- Joins a drone's motor to the end of its arm and houses the motor controller.
- Datum: motor axis (z, up) crossing the arm tube's axis. The 40 mm tube comes from -x and ends at x = -58.
- A separate clamp half covers the tube's top from x = -98 to -48.3; its M3 screws come down at x = -84 and -73, y = ±25.5.
- Bearing post: 46 mm flange on a face at z = 6, 26.95 mm pilot 2 mm deep, four M3 screws from below on a 17.5 mm radius.
- A terminal block, 20 x 7.6 mm, comes down at x = 27.5, its long side along y.
- The turning bell, 88.6 mm across, starts at z = 7.
- Controller, 65 x 12 mm, lies on an 84 mm cover at z = -16, held by four M3 screws on a 37.5 mm radius. A tab on the cover, 30 mm wide, reaches x = -51. Both screw rings start 45 degrees from x.
- A 15.5 x 8.2 mm cable plug must pass from tube to controller.
- 150 N up, 5 N m about z; wet. 1,500 a year.

Thrust bends the arm joint with 150 N x 98 mm = 14.7 N m at the socket's mouth, so tube seat and motor face belong in one piece. I mill it from 6061, which also takes threads and anodising.

The body is an 88 mm disc from z = -16 to 6. From below, a pocket of 40 mm radius leaves a 4 mm wall and a 3 mm floor under the post. Inside corners have a 4.2 mm radius, for an 8 mm cutter. Four islands in the pocket take the cover screws, with threads 7 mm deep.

The lower half of the tube socket grows from the disc, 40 mm long. It stops 0.5 mm below the tube's axis, so the clamp screws pull on the tube before metal meets metal. Their ears have 6 mm of thread.

A 22 x 11 mm slot at z = -7.5 lets the cable plug through. The floor has a 27 mm hole for the pilot and a 20.2 x 7.8 mm slot for the terminal block.

CAD program (CadQuery, mm):

```python
"""Pod base."""

import cadquery as cq

HINGE_R = 424
MOTOR_R = 810
PITCH = {3: 0.5, 4: 0.7, 5: 0.8}
CLEAR = {3: 3.4, 4: 4.5, 5: 5.5}
CLAMP_GAP = 0.5
TUBE_D = 40
TUBE_L = 316
SLEEVE_D = 44
SLEEVE_FLOOR = 12
EAR_Y = 25.5
EAR_OUT = 30
BLEND = 4.2
POD_D, POD_TOP, POD_UNDER, POD_CEILING = 88, 6, -16, 3
POD_POCKET_R, POD_TONGUE_X, POD_TONGUE_HALF = 40, -46, 12
SOCKET_END, SOCKET_STEP, SOCKET_HEEL, SOCKET_CORNER = -98, -48, -54, 12
SOCKET_FLOOR = HINGE_R + SLEEVE_FLOOR + TUBE_L - MOTOR_R
SOCKET_SCREWS = [(x, y) for x in (-84, -73) for y in (-EAR_Y, EAR_Y)]
SOCKET_EAR = 6.5
WIRE_SLOT, WIRE_Z = (22, 11), -7.5  # passes the XT60 plug
PHASE_X, PHASE_BLOCK, PHASE_PLAY = 27.5, (20, 7.6), 0.2
COVER_SCREW_R = 37.5
POST_PILOT = 27
POST_SCREW_R = 17.5


def level(z):
    return cq.Workplane("XY", origin=(0, 0, z))


def socket_half(start, end):
    """Half of the pod's tube socket, below the tube's axis, with its screw ears."""
    first, last = SOCKET_SCREWS[0][0], SOCKET_SCREWS[-1][0]
    lugs = (
        level(-SOCKET_EAR)
        .center((first + last) / 2, 0)
        .rect(last - first + 9, 2 * EAR_OUT)
        .extrude(SOCKET_EAR)
        .edges("|Z")
        .fillet(3.5)
    )
    ears = (
        level(-SOCKET_EAR)
        .center((start + end) / 2, 0)
        .rect(end - start, SLEEVE_D)
        .extrude(SOCKET_EAR)
        .union(lugs)
        .edges("|Z")
        .filter(lambda e: abs(abs(e.Center().y) - SLEEVE_D / 2) < 1e-4 and start + 1 < e.Center().x < end - 1)
        .fillet(BLEND)
    )
    above = level(-CLAMP_GAP).center((start + end) / 2, 0).rect(2 * (end - start), 4 * EAR_OUT).extrude(SLEEVE_D)
    tube = cq.Workplane("YZ", origin=(start, 0, 0)).circle(TUBE_D / 2).extrude(SOCKET_FLOOR - start)
    return (
        cq.Workplane("YZ", origin=(start, 0, 0))
        .rect(SLEEVE_D, SLEEVE_D)
        .extrude(end - start)
        .edges("|X")
        .fillet(SOCKET_CORNER)
        .union(ears)
        .cut(above)
        .cut(tube)
    )


cradle = socket_half(SOCKET_END, SOCKET_HEEL)

pocket = (
    cq.Sketch()
    .circle(POD_POCKET_R)
    .parray(COVER_SCREW_R, 45, 360, 4)
    .circle(4, mode="s")
    .reset()
    .clean()
    .vertices()
    .filter(lambda v: abs(v.Center().Length - POD_POCKET_R) < 1e-4 and abs(v.Center().y) > POD_TONGUE_HALF + 1)
    .fillet(BLEND)
    .reset()
)
tongue = (
    level(POD_UNDER)
    .center(POD_TONGUE_X / 2, 0)
    .rect(-POD_TONGUE_X, 2 * POD_TONGUE_HALF)
    .extrude(POD_CEILING - POD_UNDER)
    .edges("|Z")
    .fillet(BLEND)
)

plan = (
    cq.Sketch()
    .circle(POD_D / 2)
    .push([(SOCKET_HEEL / 2, 0)])
    .rect(-SOCKET_HEEL, SLEEVE_D)
    .reset()
    .clean()
    .vertices()
    .filter(lambda v: abs(v.Center().Length - POD_D / 2) < 1e-4 and v.Center().x < 0)
    .fillet(12)
    .reset()
)
step = level(-CLAMP_GAP).center(SOCKET_STEP - 10, 0).rect(20, POD_D).extrude(20)
base = (
    level(POD_UNDER)
    .placeSketch(plan)
    .extrude(POD_TOP - POD_UNDER)
    .cut(step)
    .union(cradle)
    .cut(level(POD_UNDER).placeSketch(pocket).extrude(POD_CEILING - POD_UNDER))
    .cut(tongue)
)

# post pilot, post screws and phase block through the pod's ceiling
floor = POD_TOP - POD_CEILING
base = (
    base
    .cut(level(POD_TOP).circle(POST_PILOT / 2).extrude(-floor))
    .cut(level(POD_TOP).polarArray(POST_SCREW_R, 45, 360, 4).circle(CLEAR[3] / 2).extrude(-floor))
    .cut(
        level(POD_TOP)
        .center(PHASE_X, 0)
        .slot2D(PHASE_BLOCK[0] + PHASE_PLAY, PHASE_BLOCK[1] + PHASE_PLAY, 90)
        .extrude(-floor)
    )
)

# wire way from the tube into the pocket
base = base.cut(
    cq.Workplane("YZ", origin=(SOCKET_FLOOR, 0, WIRE_Z))
    .slot2D(*WIRE_SLOT)
    .extrude(POD_TONGUE_X + BLEND - SOCKET_FLOOR)
)

# socket screws, and blind cover threads drilled three pitches deeper
base = (
    base
    .cut(level(0).pushPoints(SOCKET_SCREWS).circle(3 / 2).extrude(-SOCKET_EAR))
    .cut(level(POD_UNDER).polarArray(COVER_SCREW_R, 45, 360, 4).circle(3 / 2).extrude(7))
    .cut(
        level(POD_UNDER)
        .polarArray(COVER_SCREW_R, 45, 360, 4)
        .circle((3 - PITCH[3]) / 2)
        .extrude(7 + 3 * PITCH[3])
    )
)

result = base
```
